- Steers a clean bench's fine filter as it is pushed in from the rear, one guide at each side, and helps the thin wall beside the air outlet to stay flat.
- Datum: the wall's rear face and the filter's centreline. The wall is 1.2 mm steel.
- Filter: 1130 mm wide, 690 high, 69 deep, 6.5 kg. Clamped, its frame stands 4 mm off the wall.
- Its gasket, 6.4 mm thick before it is squeezed, bears on the wall out to 563 mm from the centreline; the filter may sit 3 mm off centre at most.
- The rear opening, 215 mm behind the wall, is 1160 mm wide. The cabinet's side is 598.8 mm from the centreline.
- Clamp hardware starts 347 mm above and below mid-height.
- 600 a year; indoor air, never wetted.

The opening is 30 mm wider than the filter, so a fitter can start it well off centre. The guide has to bring it in without snagging the gasket.

It is a 1.21 mm steel strip with two bends, laser cut and folded, as long as the filter is high: 690 mm. A 28 mm foot is welded flat to the wall, pointing outward so that it stays off the gasket's land. From it a web stands up 567 mm from the centreline, which gives the filter 2 mm of play. Beyond 32 mm the web leans outward by 14 mm over the next 60, so the mouth stands 92 mm from the wall.

That puts the mouth 581 mm from the centreline, just outside the opening's edge at 580, so a filter kept within the opening's width cannot meet a raw end. Once wholly through the opening, though, it has room to slip further out and catch one. The fitter must keep it within 16 mm of centre, judged by the gaps at its sides, until the guides have it.

The gasket sets how steep the lean may be. The foam stands 6.4 mm ahead of the frame and 2 mm inside its edge. With the 14 mm lean spread over only 30 mm, the flare would close in 3 mm over that depth, and the foam would rub by 1 mm before the frame touched. Over 60 mm it closes in only 1.5 mm, so the frame touches first, with 0.5 mm to spare.

Foot and upright web together form an angle along the outlet's side. It is far stiffer than the flat wall and holds it straight where the foam presses.

CAD program (OpenSCAD, mm):

```openscad
// Filter guide, drawn for the side at +x.
// x = 0: the web's face toward the filter, 567 mm from the filter's centreline; x runs outward.
// y = 0: the filter's mid-height. z = 0: the wall's rear face; z runs to the rear.

$fn = 96;

T = 1.21;
HEPA_H = 690;
corners = [[14, 92], [0, 32], [0, 0], [28, 0]];  // leans slowly, so that the frame touches before the gasket
length = HEPA_H;
t = T;

// unit normal to the left of the line from a to b
function normal(a, b) = let (d = b - a) [-d.y, d.x] / norm(d);

left = [for (i = [0:2]) normal(corners[i], corners[i + 1])];

// arc of radius r round the centre of the bend at corner i
function bend(i, r) =
    let (
        m = left[i - 1],
        n = left[i],
        centre = corners[i] + (m + n) * 2 * t / (1 + m * n),
        start = atan2(m.y, m.x),
        sweep = atan2(n.y, n.x) - start,
        steps = ceil($fn * sweep / 360)
    )
    [for (k = [0:steps])
        let (a = start + sweep * k / steps)
        centre - r * [cos(a), sin(a)]];

function reverse(points) = [for (i = [len(points) - 1:-1:0]) points[i]];

module section() {
    outside = concat([corners[0]], bend(1, 2 * t), bend(2, 2 * t), [corners[3]]);
    inside = concat([corners[0] + t * left[0]], bend(1, t), bend(2, t), [corners[3] + t * left[2]]);
    polygon(concat(outside, reverse(inside)));
}

module strip() {
    rotate([90, 0, 0])
        linear_extrude(height = length, center = true)
            section();
}

strip();
```
